Rotating cap of a small outrunner motor. It ties magnet ring, shaft and propeller together. Heights in mm from the motor's mounting face, on its axis.

- Shaft: 2.02 collar from 7.4 to 9.3, above a 2.7 flange.
- Steel magnet ring: bore 13.9, outside 15.5, top at 7.0, pressed on.
- Twelve magnets inside that ring, each 24° of arc, top at 6.3. They need even spacing while the glue sets.
- Stator: 12 across, coils up to 6.9, and they need cooling air.
- Propeller: sits on top, hub 5 thick, two M2x7 screws 5 apart.
- Torque 8.3 mN·m, thrust 1.5 N, 88,800 rpm unloaded at 11.1 V.
- Quantity: 12,000 a year.

At 88,800 rpm and more the cap must be light and run true, so I turn it from 6061 bar, with underside, spigot and shaft bore in one chucking.

The spigot is 13.93 mm, a 0.03 mm press in the ring, and a 15.5 mm rim stops the ring at height 7.0. Below that the spigot ends in a comb of twelve teeth. Its pockets span 24.5°, so each 24° magnet drops in and finds its place.

The hub's underside is at 7.4, 0.5 mm over the coils. Its top is at 9.4, which gives the propeller screws 2.0 mm of thread, and their tips end flush with the underside. There are four M2 holes, so the propeller can use either pair. Eight spokes 0.8 mm wide, in four pairs, leave openings for air to the coils and save mass.

The part in FreeCAD (millimetres):

```python
"""Bell."""

import math

import FreeCAD as App
import Part
from FreeCAD import Vector

M2 = 2.0
STATOR_D = 12.0
POLES = 12
COMB_ARC = 5.5
COMB_H = 0.8
BELL_D = 15.5
RING_TOP = 7.0
RIM_H = 0.6
SPIGOT_H = 0.7
RING_BORE = 13.9  # the wall carries the magnets' flux at under 1.7 T
HUB_D, HUB_Z, HUB_TOP, COLLAR_D = 8.0, 7.4, 9.4, 2.0
SPOKE_W, SPOKE_PAIRS, SPOKE_SPREAD, VENT_D, VENT_R = 0.8, 4, 36, 13.2, 0.8
SEAT_LEAD = 0.15
SPIGOT_BORE = 12.9
SPIGOT_PRESS = 0.03
BELL_RECESS_D = 11.4
PROP_SCREWS = 5.0
ORIGIN, Z = Vector(0, 0, 0), Vector(0, 0, 1)


def outline(points):
    """A closed face through points."""
    return Part.Face(Part.makePolygon(points + points[:1]))


def polar(shape, count, start_angle=0):
    """Copies of a shape spaced evenly around the Z axis."""
    return [shape.rotated(ORIGIN, Z, start_angle + i * 360 / count) for i in range(count)]


def bell_vent(spread):
    """One opening, centred on +x, between two spokes that are spread degrees apart."""
    inner, outer = HUB_D / 2 + 0.05, VENT_D / 2
    arcs = []
    for r in (inner, outer):
        half = math.radians(spread / 2) - math.asin(SPOKE_W / 2 / r)
        x, y = r * math.cos(half), r * math.sin(half)
        arcs.append((Vector(x, -y, 0), Vector(r, 0, 0), Vector(x, y, 0)))
    (a, b, c), (d, e, f) = arcs
    wire = Part.Wire([
        Part.Arc(a, b, c).toShape(),
        Part.LineSegment(c, f).toShape(),
        Part.Arc(f, e, d).toShape(),
        Part.LineSegment(d, a).toShape(),
    ])
    vent = Part.Face(wire).extrude(Vector(0, 0, HUB_TOP))
    corners = [edge for edge in vent.Edges if edge.BoundBox.ZLength > HUB_TOP / 2]
    return vent.makeFillet(VENT_R, corners)


def bell_vents():
    """Eight openings between four pairs of spokes."""
    within = polar(bell_vent(SPOKE_SPREAD), SPOKE_PAIRS, start_angle=45)
    between = polar(bell_vent(360 / SPOKE_PAIRS - SPOKE_SPREAD), SPOKE_PAIRS)
    return within + between


def make_bell():
    """The flux ring is pressed onto its spigot, which ends in a comb with one pocket for each magnet."""
    rim, spigot, crown, comb = BELL_D / 2, (RING_BORE + SPIGOT_PRESS) / 2, RING_TOP + RIM_H, RING_TOP - SPIGOT_H - COMB_H
    section = [(COLLAR_D / 2, HUB_Z + SEAT_LEAD), (COLLAR_D / 2 + SEAT_LEAD, HUB_Z), (BELL_RECESS_D / 2, HUB_Z), (SPIGOT_BORE / 2, RING_TOP), (SPIGOT_BORE / 2, comb),
               (spigot - SEAT_LEAD, comb), (spigot, comb + SEAT_LEAD), (spigot, RING_TOP), (rim, RING_TOP), (rim, crown - 0.2), (rim - 0.4, crown), (HUB_D / 2, HUB_TOP), (COLLAR_D / 2, HUB_TOP)]
    flank = math.tan(math.radians(360 / POLES - COMB_ARC) / 2)
    bell = outline([Vector(r, 0, z) for r, z in section]).revolve(ORIGIN, Z, 360)
    bell = bell.cut(bell_vents())
    pocket = outline([Vector(r, side * r * flank, comb) for r, side in ((STATOR_D / 2, -1), (rim, -1), (rim, 1), (STATOR_D / 2, 1))])
    bell = bell.cut(polar(pocket.extrude(Vector(0, 0, COMB_H)), POLES))
    screw = Part.makeCylinder(M2 / 2, HUB_TOP, Vector(PROP_SCREWS / 2, 0, 0))
    bell = bell.cut(polar(screw, 4))
    return bell.removeSplitter()


result = make_bell()
Part.show(result)
```
